- Lower plate of a crop-spraying quadcopter's body box; 200 a year. It ties the arm bases together and carries legs, tank and electronics.
- Positions are from its centre, x right, y forward, in mm.
- Arm bases, on the diagonals: M4 screws 197 and 221 out, 14 to either side. Each base pulls outwards with 0.92 kN, and drops below the plate from 242 out.
- Walls: three tabs a side, 24 × 1.21, pitch 105, centred 186 out.
- Columns, M4: (±105, ±130.2), (±105, ±158.2), (±72, ±24).
- Tank hangers at (±151, ±58): 13 round, 11 over flats that face ±x; they must not turn.
- Electronics, M3: (±26, ±26); x −73 and 3 with y −130 and −90; (90, −22), (146, −22).
- Cable grommets for 12 mm holes: (165, 32), (−168, −95).
- Spray gets in; water must not stand inside.

Every neighbour in the brief meets this plate through a hole or slot, so it can stay flat: laser-cut 7075-T6, 1.21 mm thick, anodised. It weighs about 0.47 kg.

The hardest load is the pull of an arm base. Shared by four screws it is 230 N a hole, and 230 / (4 × 1.21) = 48 MPa of bearing pressure, which this alloy takes easily.

The outline is 380 mm across, which leaves a 3.3 mm rim outside the wall slots. Its corners are cut off 240 mm out, 2 mm short of where the arm bases drop past.

Wall slots are 0.25 mm larger than the tabs. Screw holes are 4.5 and 3.4 mm, with no threads in such thin sheet. The hanger holes copy the two flats with 0.2 mm of play, so the plate itself holds the hangers against turning. Four 4 mm drains sit just inside the front and rear walls.

The model, in build123d:

```python
"""Floor."""

import math
from build123d import *

CLEAR = {3: 3.4, 4: 4.5, 5: 5.5}
FRAME_HALF, FRAME_CORNER, PLATE = 190, 240, 1.21
WALL_AT = 186
TAB, TAB_PITCH, WALL_PLAY = 24, 105, 0.25
FLOOR_DRAINS, FLOOR_DRAIN_D = [(x, y) for x in (-85, 85) for y in (-178, 178)], 4
PACK_SPACERS = [(x, y) for x in (-72, 72) for y in (-24, 24)]  # the four inner columns
PIVOT_R = 256
BASE_SCREWS = [(x, y) for x in (-59, -35) for y in (-14, 14)]
GROMMET_HOLE = 12
HOOP_TILT = 3
STANCE_HALF = 171
SKID_Z = 12
HOOP_Z = 523
LEG_CLAMP_X = 105
LEG_CLAMP_SCREW = 14
HANGERS = [(x, y) for x in (-151, 151) for y in (-58, 58)]  # the tank hangs from these four
HANGER_D = 13
HANGER_FLATS = 11
FLOOR_GROMMETS = [(165, 32), (-168, -95)]
STACK_SCREWS = [(x, y) for x in (-26, 26) for y in (-26, 26)]
PUMP_BOARD_AT = (-35, -110)
PUMP_BOARD_SCREWS = [(x, y) for x in (-38, 38) for y in (-20, 20)]
FUSE_AT = (118, -22)
FUSE_EAR = 28


def tan(degrees):
    return math.tan(math.radians(degrees))


HOOP_Y = STANCE_HALF - (HOOP_Z - SKID_Z) * tan(HOOP_TILT)
SPACERS = [(x * LEG_CLAMP_X, y * HOOP_Y + s * LEG_CLAMP_SCREW) for x in (1, -1) for y in (1, -1) for s in (1, -1)]
BOARD_STUDS = STACK_SCREWS + [(PUMP_BOARD_AT[0] + x, PUMP_BOARD_AT[1] + y) for x, y in PUMP_BOARD_SCREWS]
FUSE_SCREWS = [(FUSE_AT[0] + x, FUSE_AT[1]) for x in (-FUSE_EAR, FUSE_EAR)]


def outline(points, plane=Plane.XY):
    """A sketch through corner points; a third number rounds that corner."""
    with BuildSketch(plane) as sketch:
        with BuildLine():
            Polyline(*[p[:2] for p in points], close=True)
        make_face()
        for p in points:
            if len(p) == 3:
                fillet(sketch.vertices().sort_by_distance((*p[:2], 0))[0], p[2])
    return sketch.sketch


def plate_blank():
    """Outline, wall slots, and the M4 holes for arm bases and columns."""
    cut = FRAME_CORNER * math.sqrt(2) - FRAME_HALF
    with BuildSketch() as sketch:
        add(outline([(sx * x, sy * y, 4) for sx, sy in ((1, 1), (-1, 1), (-1, -1), (1, -1))
                     for x, y in ((FRAME_HALF, cut), (cut, FRAME_HALF))[::sx * sy]]))
        with PolarLocations(WALL_AT, 4), GridLocations(0, TAB_PITCH, 1, 3):
            Rectangle(PLATE + WALL_PLAY, TAB + WALL_PLAY, mode=Mode.SUBTRACT)
        with PolarLocations(PIVOT_R, 4, 45), Locations(*BASE_SCREWS):
            Circle(CLEAR[4] / 2, mode=Mode.SUBTRACT)
        with Locations(*SPACERS, *PACK_SPACERS):
            Circle(CLEAR[4] / 2, mode=Mode.SUBTRACT)
    return sketch.sketch


def hanger_section(play=0):
    """Two flats key a hanger in the floor."""
    with BuildSketch() as sketch:
        Circle((HANGER_D + play) / 2)
        Rectangle(HANGER_FLATS + play, 2 * HANGER_D, mode=Mode.INTERSECT)
    return sketch.sketch


with BuildPart() as floor:
    with BuildSketch():
        add(plate_blank())
        with Locations(*HANGERS):
            add(hanger_section(0.2), mode=Mode.SUBTRACT)
        with Locations(*FLOOR_DRAINS):
            Circle(FLOOR_DRAIN_D / 2, mode=Mode.SUBTRACT)
        with Locations(*BOARD_STUDS, *FUSE_SCREWS):
            Circle(CLEAR[3] / 2, mode=Mode.SUBTRACT)
        with Locations(*FLOOR_GROMMETS):
            Circle(GROMMET_HOLE / 2, mode=Mode.SUBTRACT)
    extrude(amount=PLATE)

result = floor.part
```
